This part joins a pool cleaner's hard body to the soft disc under it, and is the inlet for 75 to 115 L/min of water with leaves and grit up to 2 mm.

Take the floor as zero height, and the vertical axis as centre. Above, the body ends in a round flange of 122 mm diameter, its underside 31 mm high on the centre line. It is 3.6 mm thick there and 2.3 mm at its sides. A tube 40 mm wide with a round back rises from it at 45°, leaning the way the cleaner travels; use it to fix the foot's direction. The tube's axis meets the vertical one 1 mm above the floor. Its back, of 20 mm radius about that axis, faces forward and down, and a 1.5 mm fillet joins it to the flange. Below, the disc's hub has a 97 mm bore and 116 mm outside diameter, and lies from 5.4 to 11.6 mm high. The foot turns in it slowly and endlessly, and must not lift out.

It slides on tile, concrete or vinyl, in chlorinated water. It goes on and comes off without tools. Yearly need: 30,000.

Both joints are made by stretching, so the foot is one injection moulding in TPU of 80 Shore A. Its top lip is 99 mm across inside and stretches 23% to pass the 122 mm flange, then holds it by 11.5 mm, except at a notch that fits the tube's round back and sets the direction.

The disc's hub runs in a groove 96 mm in diameter and 7 mm high, which leaves 0.5 mm round it and 0.8 mm in height. The sole below reaches 112 mm. Above, a keeper on each side reaches 122 mm, braced by a rib, so the hub cannot ride up.

Eight channels, 2.5 mm deep, cross the sole to a 68 mm mouth and pass the 2 mm grit. A rear window of 53 × 7.5 mm takes water from above the disc. Together they open about 780 mm², so at 75 L/min water still enters at 1.6 m/s. The walls round the waist are 2.3 mm.

CAD program (build123d, mm):

```python
"""Foot.

z is the height above the floor, and +y the way the cleaner travels.
s runs up the tube's axis, t square to it, up and to the rear. So the tube's front face looks to the rear, and its round back forward.
"""

from functools import cache
from math import cos, radians, sin, tan
from build123d import *

LEAN = 45                           # of the tube above the floor
AXIS_Z = 1                          # where its axis meets the disc's
DRAFT = 1
FRONT_T, FRONT_SLOPE = 57.5, 0.1    # the front face at s = 0, and its fall along s
SIDE_LEAN = 0.8                     # the flanks close in toward the front face
CROWN_R = 90
HALF_WIDTH = 20
BAY_END, BODY_END = 200, 315
TUBE_ROWS = [                       # s, half width, front face, its crown, corner radius
    (-45, HALF_WIDTH, FRONT_T + 45 * FRONT_SLOPE, 2.5, 4),
    (BAY_END, HALF_WIDTH, FRONT_T - BAY_END * FRONT_SLOPE, 2.5, 6),
    (260, 21.3, 31, 1.5, 13),
    (BODY_END, 22.5, 23, 0.4, 20)]
FLANGE_R, FLANGE_Z, FLANGE_THICK = 61, 31, 3.6
FLANGE_DRAFT, FLANGE_BLEND = 0.6, 1.5
FOOT_R, FOOT_TOP, LIP_R, RING_BOTTOM = 64.5, 36.5, 49.5, 27
WAIST_R, GROOVE_R, GROOVE_Z = 55, 48, (5, 12)
SOLE_R, SOLE_THICK, MOUTH_R = 56, 5, 34
CHANNELS, CHANNEL_HALF, CHANNEL_DEEP = 8, 9, 2.5
FOOT_WALL = 2.3
WINDOW_HALF, WINDOW_Z = 26.5, (17.5, 25)
KEEPER_R, KEEPER_THICK = 61, 2.2
UP_TUBE = Vector(0, cos(radians(LEAN)), sin(radians(LEAN)))
ACROSS = Vector(1, 0, 0)
AXIS = Plane((0, 0, AXIS_Z), x_dir=-ACROSS, z_dir=UP_TUBE)      # y is t, z is s


def slope(angle):
    return tan(radians(angle))


def path(corners, closed=True):
    """Lines through the corners and arcs that round them; a radius that doesn't fit shrinks."""
    points, count = [Vector(c[0], c[1]) for c in corners], len(corners)
    sides = [points[(k + 1) % count] - points[k] for k in range(count)]
    turns = [radians(sides[k - 1].get_angle(sides[k])) for k in range(count)]
    wanted = [c[2] * tan(turn / 2) if len(c) > 2 else 0 for c, turn in zip(corners, turns)]
    fits = [min(1, 0.98 * sides[k].length / (wanted[k] + wanted[(k + 1) % count] + 1e-9)) for k in range(count)]
    edges, ends = [], []
    for k, point in enumerate(points):
        back, before, after = wanted[k] * min(fits[k - 1], fits[k]), sides[k - 1].normalized(), sides[k].normalized()
        ends.append((point - before * back, point + after * back))
        if k:
            edges.append(Edge.make_line(ends[k - 1][1], ends[k][0]))
        if back:
            edges.append(Edge.make_tangent_arc(ends[k][0], before, ends[k][1]))
    return edges + [Edge.make_line(ends[-1][1], ends[0][0])] * closed


def outline(corners, plane=Plane.XY):
    """A sketch through the corners, rounded where they have a radius."""
    with BuildSketch(plane) as shape:
        make_face(path(corners))
    return shape.sketch


def turned(corners):
    """A solid of revolution about z through corners (r, z)."""
    with BuildPart() as solid:
        revolve(outline(corners, Plane.XZ), Axis.Z)
    return solid.part


def prism(corners, plane, start, end, draft=DRAFT):
    """The outline at start along the plane's normal, drawn to end; it narrows on the way by the draft."""
    way = plane.z_dir * (1 if end > start else -1)
    face = outline(corners, plane.offset(start)).face()
    with BuildPart() as solid:
        extrude(face if face.normal_at().dot(way) > 0 else -face, amount=abs(end - start), taper=draft)
    return solid.part


def box(u0, u1, v0, v1, radius=0):
    return [(u0, v0, radius), (u1, v0, radius), (u1, v1, radius), (u0, v1, radius)]


@cache
def tube(inset=0):
    """Round at the back, flat at the flanks and crowned in front; round at the neck."""
    with BuildPart() as solid:
        for s, half, front, crown, corner in TUBE_ROWS:
            half, front, corner = half - inset, front - inset, max(corner - inset, 1)
            shoulder = half - (front - crown) * slope(SIDE_LEAN)
            with BuildSketch(AXIS.offset(s)):
                with BuildLine():
                    add(path([(half, 0), (shoulder, front - crown, corner), (0, front + crown / 3.5, CROWN_R * (half - corner) / 18),
                              (-shoulder, front - crown, corner), (-half, 0)], closed=False))
                    ThreePointArc((-half, 0), (0, -half), (half, 0))
                make_face()
        loft(ruled=True)
    return solid.part


def flange(play=0):
    """The round plate that the foot grips, thinner toward its sides."""
    fall, reach = 70 * slope(FLANGE_DRAFT), 70
    low, high = FLANGE_Z, FLANGE_Z + FLANGE_THICK
    with BuildPart() as solid:
        add(prism([(0, low), (reach, low + fall), (reach, high - fall), (0, high), (-reach, high - fall), (-reach, low + fall)], Plane.XZ, -reach, reach, 0))
        Cylinder(FLANGE_R + play, 2 * FOOT_TOP, mode=Mode.INTERSECT)
    return solid.part


def foot_room():
    """The inside of the foot, from the mouth up to the lip. A bead carries the flange."""
    high, waist, floor = GROOVE_Z[1], WAIST_R - FOOT_WALL, RING_BOTTOM + FOOT_WALL - 0.3
    return [(MOUTH_R + 1.5, 0), (MOUTH_R, 1.5), (MOUTH_R + 0.1, SOLE_THICK), (GROOVE_R - FOOT_WALL - 0.2, SOLE_THICK + 0.1, 1), (GROOVE_R - FOOT_WALL, high + FOOT_WALL, 1),
            (waist, high + FOOT_WALL + 0.2, 1), (waist, FLANGE_Z + 1), (WAIST_R - 0.5, FLANGE_Z + 1), (WAIST_R, floor), (FLANGE_R, floor + 0.5), (FLANGE_R, FLANGE_Z + 1.5),
            (LIP_R, FLANGE_Z + 1.5), (LIP_R, FOOT_TOP - 0.6), (LIP_R + 0.6, FOOT_TOP)]


def flange_room():
    """The groove for the flange, and the notch round the tube that clocks the foot."""
    with BuildPart() as room:
        add(tube(-FLANGE_BLEND))
        split(bisect_by=Plane.XY.offset(FLANGE_Z + 1))
        split(bisect_by=Plane.XZ, keep=Keep.BOTTOM)
    return [flange(0.2), room.part]


low, high = GROOVE_Z
with BuildPart() as foot:
    add(turned(foot_room() + [(FOOT_R - 0.6, FOOT_TOP - 0.7, 4.5), (FOOT_R, RING_BOTTOM + 0.5, 2), (WAIST_R, RING_BOTTOM - 0.5), (WAIST_R, high + 0.1), (GROOVE_R, high),
                              (GROOVE_R, low), (SOLE_R, low - 0.1, 1), (SOLE_R, 2.5), (SOLE_R - 3, 0)]))
    # A keeper on each side holds the disc's hub down; a rib braces it
    with BuildPart():
        add(turned([(WAIST_R - 1, high + 0.1), (KEEPER_R, high + 0.2), (KEEPER_R, high + KEEPER_THICK, 0.8), (WAIST_R - 1, high + KEEPER_THICK + 0.6)]))
        add(prism([(-40, -38), (40, -38), (70, -22), (70, 12), (-70, 12), (-70, -22)], Plane.XY, 0, FOOT_TOP, 0), mode=Mode.INTERSECT)
    for side in (1, -1):
        add(prism(box(*sorted((side * (WAIST_R - 1), side * (KEEPER_R - 1))), -1.2, 1.2), Plane.XY, high + 1, RING_BOTTOM + 1, 0))
    add(prism(box(-WINDOW_HALF, WINDOW_HALF, *WINDOW_Z, 2), Plane.XZ, WAIST_R + 1, 38), mode=Mode.SUBTRACT)
    add(flange_room(), mode=Mode.SUBTRACT)
    # The sole has a ring groove and channels
    add(turned([(GROOVE_R - 0.3, 0), (GROOVE_R, low - FOOT_WALL), (SOLE_R - 4.5, low - FOOT_WALL), (SOLE_R - 4.2, 0)]), mode=Mode.SUBTRACT)
    with PolarLocations(0, CHANNELS):
        add(prism([(-CHANNEL_HALF - 2, -1), (CHANNEL_HALF + 2, -1), (CHANNEL_HALF, CHANNEL_DEEP), (-CHANNEL_HALF, CHANNEL_DEEP)], Plane.YZ, MOUTH_R - 4, SOLE_R + 1, 0), mode=Mode.SUBTRACT)

result = foot.part
```
